Sunglasses need a front that holds both lenses and temples and rests on the nose. Datum: crown of the face, centre line; x sideways, y rearward, z up, mm; both sides alike.

- Lenses: pressed in from the front, no rattle. Faces at radii 129 and 127.2 about (0,130,0). Edge: 110° V, ridge at radius 128.1, 0.65 outside a smooth outline through x,z (44,14) (60.5,10) (63.5,6.5) (65.5,-6) (65,-11.5) (58.5,-30) (54.5,-34) (40.5,-39) (22.5,-34) (18,-29.5) (11.5,-15) (10.5,-4.5) (13,2.5) (16.5,6.5) (25.5,11), taken at radius 127.
- Steel hinge halves: pivots at x ±68, y 31. T-shaped anchors 2 thick, y 24.5 to 28.5, centred at z −0.65; neck 3.5 high, foot 7.
- Temple butts: flat, y 28.5, x 68.5 to 72, z ±6, with a 0.4 high pip at (70.25,-4).
- Nose: 20 wide at y 8, z −17; sides spread 25° rearward, 19° downward.
- Overload: 160 N rearward at a pivot, reacted at the butt's outer edge.
- 80 °C; case 160 × 70 inside.
- 100,000 a year.

The lenses must snap into a closed rim, so the material has to stretch, and it must keep its shape at 80 °C. Polycarbonate does both. It is injection moulded over the two hinge anchors, with 1° of draft on the outer wall.

Each rim is 4.5 mm deep. Its V groove is 0.6 mm deep, with a rear lip 0.2 mm taller to back the lens against knocks. The ridge is 0.05 mm larger than the groove, which keeps the lens tight. Loose lens-shaped steel plates form the grooves and are pushed out of the warm rims.

An end piece behind each outer rim surrounds the hinge anchor. The foot's shoulders bear on (7 − 3.5) × 2 = 7 mm², so 160 N gives about 23 MPa, well under the resin's yield of 62. Its rear face is the temple's stop, with a 0.5 mm relief for the pip.

The nose pads are part of the moulding, 3.5 mm high, at the nose's own angles. The bridge is 8.5 mm high and arches 1.5 mm forward.

The model, in CadQuery:

```python
"""Front."""

import math
import cadquery as cq

OUTLINE = [(0, 1.5), (8, 5), (13.5, 9.5), (29.5, 17), (43, 18.5), (59.5, 17), (65, 15.5), (68.5, 13), (72, 4),
           (72, -12), (65.5, -30), (58.5, -37), (40, -42.5), (21, -36.5), (10.5, -22), (7, -12), (6, -9.5), (0, -6.5)]
OPENING = [(44, 14), (60.5, 10), (63.5, 6.5), (65.5, -6), (65, -11.5), (58.5, -30), (54.5, -34), (40.5, -39),
           (22.5, -34), (18, -29.5), (11.5, -15), (10.5, -4.5), (13, 2.5), (16.5, 6.5), (25.5, 11)]
CURVE, RIM_DEPTH = 130, 4.5  # base 4 radius of the face, and the rim behind it
FACE_R, BACK_R, EYE_R = 1.3, 1, 0.5  # the rim's outer edges, and the rear edge of each opening
FACET = 1.2  # width of the bevel round each lens
DRAFT = 1
BRIDGE_TOP, BRIDGE_FOOT, BRIDGE_RISE, BRIDGE_ROUND, BRIDGE_BLEND = 4, 8, 1.5, 10, 3  # the bridge arches forward
BRIDGE_LEAN = 10  # the creases at its feet spread toward the brow
BUTT_Y = 28.5  # rear face of the end pieces, the temples' stop
END_X, END_SIZE, END_R, END_TAPER, END_BLEND = 65, 11, 1.5, 5, 2.5  # end pieces, before they are trimmed
PAD_X, PAD_Z, PAD_LEAN, PAD_SPLAY = 11.3, -17, 19, 25  # nose pads, flush with the rim and splayed to the nose
PAD_R, PAD_HIGH, PAD_THICK, PAD_TAPER, PAD_SUNK = 12, 3.5, 1.2, 2, 0.7  # their roots are sunk in the rim
REACH = 98  # how far the wrap's surfaces run out to the side, past the front and its mould
LENS_SET, LENS_THICK = 1, 1.8  # depth under the face, and thickness
GROOVE, BEVEL, REAR_LIP = 0.6, 110, 0.2  # V groove, square to the lens all round; its rear lip is the taller
FLANK = math.tan(math.radians(BEVEL / 2))
RIDGE = LENS_SET + LENS_THICK / 2
FRONT_LIP_AT, REAR_LIP_AT = RIDGE - GROOVE * FLANK, RIDGE + (GROOVE + REAR_LIP) * FLANK
TEMPLE_X, ROOT_HIGH = 68.5, 12
TEMPLE_THICK = 3.5
PIP_Z, PIP_D, PIP_DEEP = -4, 2.4, 0.5  # the end piece is relieved for the gate pip on the butt
PIVOT_IN = 0.5  # from the temple's inner face
LEAF_THICK, TOP_EAR, TAPPED_EAR = 1.2, 0.8, 2.1
NECK_THICK, NECK_HIGH, NECK_LONG, FOOT_HIGH, FOOT_LONG, FOOT_R = 2, 3.5, 2.2, 7, 1.8, 0.5  # the fork's anchor
FORK_TOP, FORK_BOTTOM = LEAF_THICK / 2 + TOP_EAR, -LEAF_THICK / 2 - TAPPED_EAR
PIVOT_X = TEMPLE_X - PIVOT_IN
CENTRE = cq.Vector(0, CURVE, 0)


def on_curve(x, z, depth):
    """The point that lies so deep under the face."""
    return cq.Vector(x, CURVE - math.sqrt((CURVE - depth) ** 2 - x * x - z * z), z)


def depth_of(edge):
    return CURVE - (edge.positionAt(0.5) - CENTRE).Length


def grown(points, last_way, by, count):
    """Evenly spaced points (x, z), moved outward, of a smooth outline that starts toward +x and ends toward last_way."""
    curve = cq.Edge.makeSpline(
        [cq.Vector(x, z, 0) for x, z in points],
        tangents=[cq.Vector(1, 0, 0), cq.Vector(last_way, 0, 0)],
        scale=False,
    )
    spots = [(curve.positionAt(k / count), curve.tangentAt(k / count)) for k in range(count + 1)]
    return [(p.x - by * t.y, p.y + by * t.x) for p, t in spots]


def lens_ring(by, depth):
    """Points of the lens outline, moved outward along the lens's own surface, at a depth under the face."""
    rays = [on_curve(x, z, REAR_LIP_AT) - CENTRE for x, z in grown(OPENING + OPENING[:1], 1, 0, 32)[:-1]]
    outward = [ray.cross(after - before).normalized() for before, ray, after in zip(rays[-1:] + rays, rays, rays[1:] + rays)]
    return [CENTRE + (ray + way * by).normalized() * (CURVE - depth) for ray, way in zip(rays, outward)]


def lens_loft(rows):
    """A solid through rings of the lens outline, which opens with draft to front and back; a row is (offset, depth)."""
    front, back = (
        [cq.Vector(p.x, y, p.z) for p in lens_ring(by + 0.7, depth)]
        for (by, depth), y in ((rows[0], -25), (rows[-1], 40))
    )
    rings = [front, *[lens_ring(*row) for row in rows], back]
    wires = [
        cq.Wire.assembleEdges([cq.Edge.makeSpline(r, periodic=True, parameters=list(range(33)))])
        for r in rings
    ]
    return cq.Solid.makeLoft(wires, True)


def outer_wall():
    """The left half of the front's outline, drawn in toward the back by the draft."""
    sections = []
    for y in (-5, 40):
        by = (BUTT_Y / 2 - y) * math.tan(math.radians(DRAFT))
        points = [cq.Vector(x, y, z) for x, z in grown(OUTLINE, -1, by, 60)]
        level = (points[1] - points[0]).Length
        edge = cq.Edge.makeSpline(
            points,
            tangents=[cq.Vector(level, 0, 0), cq.Vector(-level, 0, 0)],
            parameters=list(range(len(points))),
            scale=False,
        )
        sections.append(cq.Wire.assembleEdges([edge, cq.Edge.makeLine(points[-1], points[0])]))
    return cq.Solid.makeLoft(sections, True)


def sheet(front, back, arched=False):
    """The left half of all that lies between two depths under the face, with or without the bridge's arch."""

    def at(x, depth):
        p = on_curve(x, 0, depth) - CENTRE
        return p.x, p.y

    plan = cq.Workplane("XY", origin=(0, CURVE, 0))
    if arched:
        high_front, high_back = front - BRIDGE_RISE, back - BRIDGE_RISE
        profile = (
            plan.moveTo(*at(-20, high_front))
            .threePointArc(at(-8, high_front), at(BRIDGE_TOP, high_front))
            .lineTo(*at(BRIDGE_FOOT, front))
            .threePointArc(at(REACH / 2, front), at(REACH, front))
            .lineTo(*at(REACH, back))
            .threePointArc(at(REACH / 2, back), at(BRIDGE_FOOT, back))
            .lineTo(*at(BRIDGE_TOP, high_back))
            .threePointArc(at(-8, high_back), at(-20, high_back))
            .close()
            .val()
        )
        for x, radius in ((BRIDGE_FOOT, BRIDGE_BLEND), (BRIDGE_TOP, BRIDGE_ROUND)):
            profile = profile.fillet2D(radius, [v for v in profile.Vertices() if abs(v.X - x) < 1e-5])
    else:
        profile = (
            plan.moveTo(*at(-20, front))
            .threePointArc(at(REACH / 2, front), at(REACH, front))
            .lineTo(*at(REACH, back))
            .threePointArc(at(REACH / 2, back), at(-20, back))
            .close()
            .val()
        )
    left = cq.Workplane("XY").box(2 * REACH, 2 * CURVE, 2 * CURVE, centered=(False, True, True))
    return (
        cq.Workplane("XY", origin=(0, CURVE, 0))
        .newObject([profile])
        .toPending()
        .revolve(90, (0, 0, 0), (1, 0, 0))
        .rotate((0, CURVE, 0), (1, CURVE, 0), -45)
        .rotate((0, 0, 0), (0, 1, 0), BRIDGE_LEAN * arched)
        .intersect(left)
    )


def end_piece():
    """A tapered boss on the back of the outer rim."""
    section = cq.Sketch().rect(END_SIZE, END_SIZE).vertices().fillet(END_R)
    return (
        cq.Workplane("XZ", origin=(END_X + END_SIZE / 2, BUTT_Y + 6, 0))
        .placeSketch(section)
        .extrude(16, taper=-END_TAPER)
        .intersect(sheet(RIDGE, 30))
    )


def nose_pad():
    """A segment of a disc on the back of the rim: splayed toward the nose, drafted toward the lens, round at its crest."""
    nose, lens = (PAD_THICK / 2 + PAD_R * math.tan(math.radians(angle)) for angle in (PAD_SPLAY, PAD_TAPER))
    section = (
        cq.Sketch()
        .polygon([(-nose, 0), (lens, 0), (PAD_THICK / 2, PAD_R), (-PAD_THICK / 2, PAD_R), (-nose, 0)])
        .vertices(">Y")
        .fillet(PAD_THICK * 0.55)
    )
    return (
        cq.Workplane("XY")
        .placeSketch(section)
        .revolve(360, (0, 0, 0), (1, 0, 0))
        .rotate((0, 0, 0), (1, 0, 0), 180)
        .rotate((0, 0, 0), (0, 1, 0), -PAD_LEAN)
        .translate(on_curve(PAD_X, PAD_Z, RIM_DEPTH) + cq.Vector(0, PAD_HIGH - PAD_R, 0))
        .intersect(sheet(RIM_DEPTH - PAD_SUNK, 30))
    )


def lens_seat():
    """Bevel, front lip, V groove and rear lip."""
    return lens_loft([(FACET * 1.3, -FRONT_LIP_AT * 0.3), (0, FRONT_LIP_AT), (GROOVE, RIDGE), (-REAR_LIP, REAR_LIP_AT)])


def half_front():
    """The left half of the front, solid where the hinge's anchor lies."""
    half = sheet(0, RIM_DEPTH, arched=True).union(end_piece())
    root = [
        e for e in half.edges().vals()
        if abs(depth_of(e) - RIM_DEPTH) < 0.01
        and abs(e.positionAt(0.5).z) < ROOT_HIGH
        and e.positionAt(0.5).x > END_X / 2
    ]
    half = half.newObject(root).fillet(END_BLEND)

    behind = cq.Workplane("XY", origin=(0, BUTT_Y, 0)).box(300, 100, 300, centered=(True, False, True))
    half = half.intersect(outer_wall()).cut(behind)

    wall = max(half.faces("%BSPLINE").vals(), key=lambda f: f.Area())
    rim = [e for e in wall.Edges() if e.positionAt(0.5).x > 0.01 and e.positionAt(0.5).y < BUTT_Y - 0.01]
    half = half.newObject([e for e in rim if depth_of(e) > RIDGE]).fillet(BACK_R)
    face_edges = [e for e in half.edges("%BSPLINE").vals() if e.positionAt(0.5).x > 0.01 and depth_of(e) < 0.01]
    half = half.newObject(face_edges).fillet(FACE_R)

    # the walls of the opening are the faces with a closed ring for an edge
    half = half.cut(lens_seat())
    eye = [
        e for f in half.faces("%BSPLINE").vals() if any(ring.IsClosed() for ring in f.Edges())
        for e in f.Edges() if depth_of(e) > RIM_DEPTH - 0.01
    ]
    half = half.newObject(eye).fillet(EYE_R)

    pip = (
        cq.Workplane("XZ", origin=(TEMPLE_X + TEMPLE_THICK / 2, BUTT_Y, PIP_Z))
        .circle(PIP_D / 2)
        .extrude(PIP_DEEP)
    )
    return half.union(nose_pad()).cut(pip)


def make_anchor():
    """The T-shaped anchor of the hinge's fork."""
    foot_end = NECK_LONG + FOOT_LONG
    section = (
        cq.Sketch()
        .polygon([
            (NECK_LONG, -NECK_HIGH / 2), (NECK_LONG, NECK_HIGH / 2),
            (-NECK_LONG, NECK_HIGH / 2), (-NECK_LONG, FOOT_HIGH / 2),
            (-foot_end, FOOT_HIGH / 2), (-foot_end, -FOOT_HIGH / 2),
            (-NECK_LONG, -FOOT_HIGH / 2), (-NECK_LONG, -NECK_HIGH / 2),
            (NECK_LONG, -NECK_HIGH / 2),
        ])
        .vertices()
        .fillet(FOOT_R * 1.2)
    )
    return (
        cq.Workplane("YZ", origin=(PIVOT_X - NECK_THICK / 2, BUTT_Y, (FORK_TOP + FORK_BOTTOM) / 2))
        .placeSketch(section)
        .extrude(NECK_THICK)
        .faces("|X")
        .edges()
        .fillet(FOOT_R)
    )


def make_front():
    half = half_front().cut(make_anchor())
    return half.union(half.mirror("YZ"))


result = make_front()
```
